Battery tiers connect as one is lowered onto another. Design the lower half's insulating body; it must centre itself on the descending plug.

Datum: connector centre; z 0 is the face between tiers.

- Contacts at y -37, 18 and 37: sleeves 8.2 mm across, z -2.5 to 22.5, with hexagonal collars below, 10 mm across flats, 4.7 mm high. Lugs are screwed to them. Pins: 6 mm.
- Signal insert, 11 x 23 mm, at y -7; its collar, 13 x 25 mm, lies from z -2.5 to -7.2.
- Plug: cavity 26.9 x 120.9 mm, z 7.5 to 27, slightly tapered; inside, 11.7 mm wells round the pins from z 9.
- Lid: opening 29.2 x 123.2 mm, underside z 2, sealed by 3 mm foam pressed to 2 mm.
- Module support: steel plate, top at z -5, opening 27.6 x 121.6 mm.
- A retaining plate closes the back at z -7.2, screwed at y ±52.

Tiers may meet 0.4 mm off centre. It carries 657 V DC and 50 A; a 12 mm test finger must not touch metal. 40,000 a year.

This body must align itself, seal and keep a finger off 657 V. I mould it in glass-filled, flame-retardant PBT, which holds its shape round warm contacts.

A hollow shroud, 26 x 120 mm and 26 mm high, enters the plug first. The tubes round the sleeves reach their wells 1.5 mm later. In the support's opening the body floats 0.8 mm each way, twice the tiers' possible error.

Each 11.2 mm tube narrows to a 6.5 mm opening, with the sleeve 3.5 mm behind its mouth. A 12 mm finger can't pass this opening; how far its rounded tip reaches in must be tested.

The 44 x 138 mm flange laps the lid's opening by 7.4 mm all round, so the foam still seals when the body has shifted. A ring under the 2.5 mm flange reaches down to the support; a solid 5 mm flange would sink as it cools. Hexagonal nests stop the sleeves turning while their lugs are tightened.

The model, in build123d:

```python
"""Socket housing. Floats on the module's support plate and stands up through the lid; the sleeves lie deep in narrow tubes."""

from build123d import *

DRAFT, FINE_DRAFT, MOULD_WALL, ROOT_R = 1, 0.5, 2, 0.5
PILOT = 2.8
BOSS_D = 7.5
STRING_Y, SIGNAL_Y, EARTH_Y, RETURN_Y, RETAINER_Y = -37, -7, 18, 37, 52
CONTACTS = [(0, STRING_Y), (0, RETURN_Y), (0, EARTH_Y)]
RETAINER_SCREWS = [(0, -RETAINER_Y), (0, RETAINER_Y)]
SHROUD = (26, 120, 5)
SHROUD_H = 26
FLANGE_T = 2.5
SOCKET_FLANGE = (44, 138, 6)
PIN_D = 6
SLEEVE_D = 8.2
SLEEVE_L = 25
HEX_AF = 10
NEST_D = 15
NEST_H = 4.7
TUBE_D = 11.2
INSERT = (11, 23, 1.5)
BRIDGE_DROP = 5
SOCKET_BACK = Plane((0, 0, -FLANGE_T), x_dir=(-1, 0, 0), z_dir=(0, 0, -1))


def level(z):
    return Plane.XY.offset(z)


def rounded(size, grow=0, plane=Plane.XY, at=((0, 0),)):
    """Rectangles of size (x, y, corner radius), grown all round."""
    with BuildSketch(plane) as outline:
        with Locations(*at):
            RectangleRounded(size[0] + 2 * grow, size[1] + 2 * grow, max(size[2] + grow, 0.5))
    return outline.sketch


def discs(d, at=((0, 0),), plane=Plane.XY):
    with BuildSketch(plane) as outline:
        with Locations(*at):
            Circle(d / 2)
    return outline.sketch


def hexagons(across_flats, at=((0, 0),), plane=Plane.XY):
    with BuildSketch(plane) as outline:
        with Locations(*at):
            RegularPolygon(across_flats / 2, 6, major_radius=False)
    return outline.sketch


def flat_at(part, z):
    """The largest level face of a part at height z."""
    return part.faces().filter_by(Plane.XY).filter_by(lambda f: abs(f.center().Z - z) < 0.01).sort_by(SortBy.AREA)[-1]


def round_roots(part, *heights, r=ROOT_R):
    """Fillets the feet of the walls, ribs and bosses that stand on the level faces at these heights."""
    for z in heights:
        floors = part.faces().filter_by(Plane.XY).filter_by(lambda f: abs(f.center().Z - z) < 0.01)
        fillet([edge for floor in floors for edge in floor.edges() if part.solid().distance_to(edge @ 0.5 + floor.normal_at() * 0.2) < 0.05], r)


def contact_nests(part, back):
    """The back of the housing: a skirt, nests that keep the contacts from turning, and two screw bosses."""
    signal, rim, front = [(0, SIGNAL_Y)], back.offset(NEST_H), back.offset(-FLANGE_T)
    extrude(rounded(SHROUD, plane=back), NEST_H, taper=DRAFT)
    extrude(rounded(SHROUD, -1.6, rim), -NEST_H, taper=DRAFT, mode=Mode.SUBTRACT)
    extrude(discs(NEST_D, CONTACTS, back), NEST_H, taper=DRAFT)
    extrude(rounded(INSERT, 2.8, back, signal), NEST_H, taper=DRAFT)
    extrude(discs(BOSS_D, RETAINER_SCREWS, back), NEST_H, taper=DRAFT)
    extrude(discs(BOSS_D, RETAINER_SCREWS, front), -3, taper=DRAFT)
    round_roots(part, back.origin.Z, front.origin.Z)
    extrude(hexagons(HEX_AF + 0.25, CONTACTS, rim), -NEST_H, taper=FINE_DRAFT, mode=Mode.SUBTRACT)
    extrude(rounded(INSERT, 1.15, rim, signal), -NEST_H, taper=FINE_DRAFT, mode=Mode.SUBTRACT)
    extrude(rounded(INSERT, 0.1, back, signal), -FLANGE_T, mode=Mode.SUBTRACT)
    extrude(discs(PILOT, RETAINER_SCREWS, rim), -8.5, mode=Mode.SUBTRACT)


tip = level(SHROUD_H)
with BuildPart() as part:
    extrude(rounded(SOCKET_FLANGE), -FLANGE_T)
    extrude(rounded(SOCKET_FLANGE, -3, SOCKET_BACK), BRIDGE_DROP - FLANGE_T)
    extrude(rounded(SOCKET_FLANGE, -5, SOCKET_BACK), BRIDGE_DROP - FLANGE_T, mode=Mode.SUBTRACT)
    extrude(rounded(SHROUD), SHROUD_H, taper=FINE_DRAFT)
    chamfer(flat_at(part, SHROUD_H).edges(), 1)
    extrude(rounded(SHROUD, -MOULD_WALL, tip), -SHROUD_H, taper=FINE_DRAFT, mode=Mode.SUBTRACT)
    extrude(discs(TUBE_D, CONTACTS), SHROUD_H, taper=FINE_DRAFT)
    contact_nests(part, SOCKET_BACK)
    extrude(discs(SLEEVE_D + 0.7, CONTACTS, SOCKET_BACK), -SLEEVE_L - 1, taper=FINE_DRAFT, mode=Mode.SUBTRACT)
    round_roots(part, SLEEVE_L + 1 - FLANGE_T)
    with Locations(*[(x, y, SHROUD_H) for x, y in CONTACTS]):
        CounterSinkHole(PIN_D / 2 + 0.25, PIN_D / 2 + 1.25, depth=4, counter_sink_angle=90)

result = part.part
```
